- Zero is the rear face of a motor housing; plus points into the motor. Angles are seen from the front.
- Job: close the motor, carry the shaft's rear bearing, and give a spring-applied brake a face to rub on (1 N m, 2,525 rpm).
- Housing: mouth 61; threads at 45° + 90°k, M3 on 86 and M2 on 66 circle.
- Bearing: 42 outside, +3.5 to −3.5; it must slide. A wave washer behind it, 2 high, pushes with 160 N.
- Brake: lining 34 to 47 across, meeting the part at −7. Three M2.5 screws on a 53 circle at 90, 210 and 330°, in sleeves with 3.5 spigots, 1 long. Its 34 mm hub turns from −6.5 rearward.
- Rear cover: seats at −6, bore 72, same M3 screws; 2.2 hole at radius 39, 315°, for a pin that stops wrong fitting.
- Three 1.8 mm leads and a 1 mm pair pass at 180°, radius about 29.
- Yearly need: 3,000.

The brake decides the material. Its lining would score aluminium, while C45 serves as the friction face itself and saves a separate plate. The shield is turned from tube, so bearing seat, spigots and brake face come from the lathe; ears and lead slot are milled. Blackening alone hardly stops rust; it needs oil, and oil on the brake face would cost holding torque. So the shield is degreased before the brake goes on, and only its outer rim is oiled again, once the cover is on.

The plate is 6 thick, but bearing and washer need a seat 9.5 deep. A boss therefore rises 4 into the motor, and a 1.5 mm lip at the back carries the washer's 160 N. The seat is 42.02, so the bearing can slide. The lip's 35 mm opening clears the brake hub by 0.5 on each side.

A 60.96 spigot centres the shield in the housing. At the rear, a 71.96 step 1 high centres the cover and forms the brake face. Shallow counterbores place the brake's sleeves. Four M2 holes let small screws hold the shield against the washer while the cover is off.

The model, in OpenSCAD:

```openscad
// End shield. Black steel plate: it carries the rear bearing, and its back is the brake's friction face.

$fn = 96;
FINE = 144;  // facets of the large rounds
eps = 0.01;

SLIP = 0.04;  // play of a rear pilot or a bonded seat, taken off the spigot
SNUG = 0.02;  // play of a hub or bearing ring that slides or is bonded: g5 shaft, G6 bore
DOWEL_PLAY = 0.05;
EDGE = 0.3;  // edge break
LEAD_IN = 0.5;
CLEAR_2 = 2.2;
CLEAR_3 = 3.4;
SENSOR_T = 14;
RING_AT = -SENSOR_T;
RING_W = 19.5;
PLATE_AT = RING_AT - RING_W;
PLATE_T = 9;
HOUSING_AT = PLATE_AT - PLATE_T;
HOUSING_L = 47.5;
EAR_PCD = 86;
EAR_ANGLES = [for (k = [0:3]) 45 + 90 * k];
EAR_W = 7.5;
EAR_BLEND = 5;
BARREL_MOUTH = 61;
BALL_D = 42;
BALL_W = 7;
REAR_BEARING_AT = -86.5;
SHIELD_AT = HOUSING_AT - HOUSING_L;
SHIELD_D = 77;
SHIELD_T = 6;
SHIELD_SPIGOT = 1.5;
SHIELD_BOSS_D = 47;
SHIELD_BOSS_H = 4;
SHIELD_LIP_D = 35;
WAVE_H = 2;
SHIELD_PCD = 66;
COVER_PILOT_D = 72;
COVER_PILOT_H = 1;
WAY_R = 29;  // slot for the motor leads
WAY_L = 17;
WAY_W = 7;
INDEX_D = 2;
INDEX_R = 39;
INDEX_ANGLE = EAR_ANGLES[3];
BRAKE_PCD = 53;
BRAKE_ANGLES = [90, 210, 330];
SLEEVE_SPIGOT_D = 3.5;
SLEEVE_SEAT_DEEP = 1.3;

SHIELD_SEAT_Z = REAR_BEARING_AT - BALL_W - WAVE_H - SHIELD_AT;
REAR_SEAT_D = BALL_D + SNUG;
SHIELD_BLANK_D = EAR_PCD + EAR_W + 0.5;
SHIELD_SECTION = [  // as turned; the ears are milled
    [REAR_SEAT_D / 2, SHIELD_BOSS_H, LEAD_IN],
    [SHIELD_BOSS_D / 2, SHIELD_BOSS_H, EDGE],
    [SHIELD_BOSS_D / 2, SHIELD_SPIGOT, 0],
    [(BARREL_MOUTH - SLIP) / 2, SHIELD_SPIGOT, EDGE],
    [(BARREL_MOUTH - SLIP) / 2, 0, 0],
    [SHIELD_BLANK_D / 2, 0, 0],
    [SHIELD_BLANK_D / 2, -SHIELD_T, 0],
    [(COVER_PILOT_D - SLIP) / 2, -SHIELD_T, 0],
    [(COVER_PILOT_D - SLIP) / 2, -SHIELD_T - COVER_PILOT_H, EDGE],
    [SHIELD_LIP_D / 2, -SHIELD_T - COVER_PILOT_H, EDGE],
    [SHIELD_LIP_D / 2, SHIELD_SEAT_Z, 0],
    [REAR_SEAT_D / 2, SHIELD_SEAT_Z, 0]
];

function point(c) = [c[0], c[1]];
function toward(a, b, cut) = a + (b - a) * cut / norm(b - a);

// The points [r, z] of a section whose corners [r, z, chamfer] are chamfered.
function broken(corners) = let (n = len(corners)) [
    for (i = [0:n - 1])
        let (c = corners[i], p = point(c))
        for (step = c[2] > 0 ? [n - 1, 1] : [0])
            step == 0 ? p : toward(p, point(corners[(i + step) % n]), c[2])
];

module on_circle(pcd, angles, z = 0) {
    for (a = angles)
        rotate(a) translate([pcd / 2, 0, z]) children();
}

// A hole down from the origin, with a chamfered mouth.
module plain_hole(d, depth, mouth = 0.2) {
    translate([0, 0, -depth]) cylinder(d = d, h = depth + eps);
    if (mouth > 0)
        translate([0, 0, -mouth])
            cylinder(r1 = d / 2, r2 = d / 2 + mouth + eps, h = mouth + eps);
}

module slot(centres, w) {
    hull()
        for (side = [-1, 1])
            translate([side * centres / 2, 0]) circle(d = w);
}

// A round flange with four screw ears.
module eared(d) {
    blend = EAR_BLEND - 0.5;
    offset(r = -blend) offset(delta = blend) {
        circle(d = d, $fn = FINE);
        for (i = [0, 1])
            rotate(EAR_ANGLES[i]) slot(EAR_PCD, EAR_W);
    }
}

module lead_way() {
    translate([-WAY_R, 0]) rotate(90) slot(WAY_L - WAY_W, WAY_W);
}

module shield() {
    difference() {
        intersection() {
            rotate_extrude($fn = FINE) polygon(broken(SHIELD_SECTION));
            linear_extrude(4 * SHIELD_T, center = true) eared(SHIELD_D);
        }
        linear_extrude(4 * SHIELD_T, center = true) lead_way();
        on_circle(EAR_PCD, EAR_ANGLES)
            plain_hole(CLEAR_3, SHIELD_T + eps, 0);
        on_circle(SHIELD_PCD, EAR_ANGLES)
            plain_hole(CLEAR_2, SHIELD_T + COVER_PILOT_H + eps, 0);
        on_circle(BRAKE_PCD, BRAKE_ANGLES, -SHIELD_T - COVER_PILOT_H)
            rotate([180, 0, 0]) {
                plain_hole(2.5, SHIELD_T + COVER_PILOT_H + SHIELD_SPIGOT + eps, 0);
                plain_hole(SLEEVE_SPIGOT_D + DOWEL_PLAY, SLEEVE_SEAT_DEEP, 0.1);
            }
        on_circle(2 * INDEX_R, [INDEX_ANGLE])
            plain_hole(INDEX_D, SHIELD_T + eps, 0);
    }
}

shield();
```
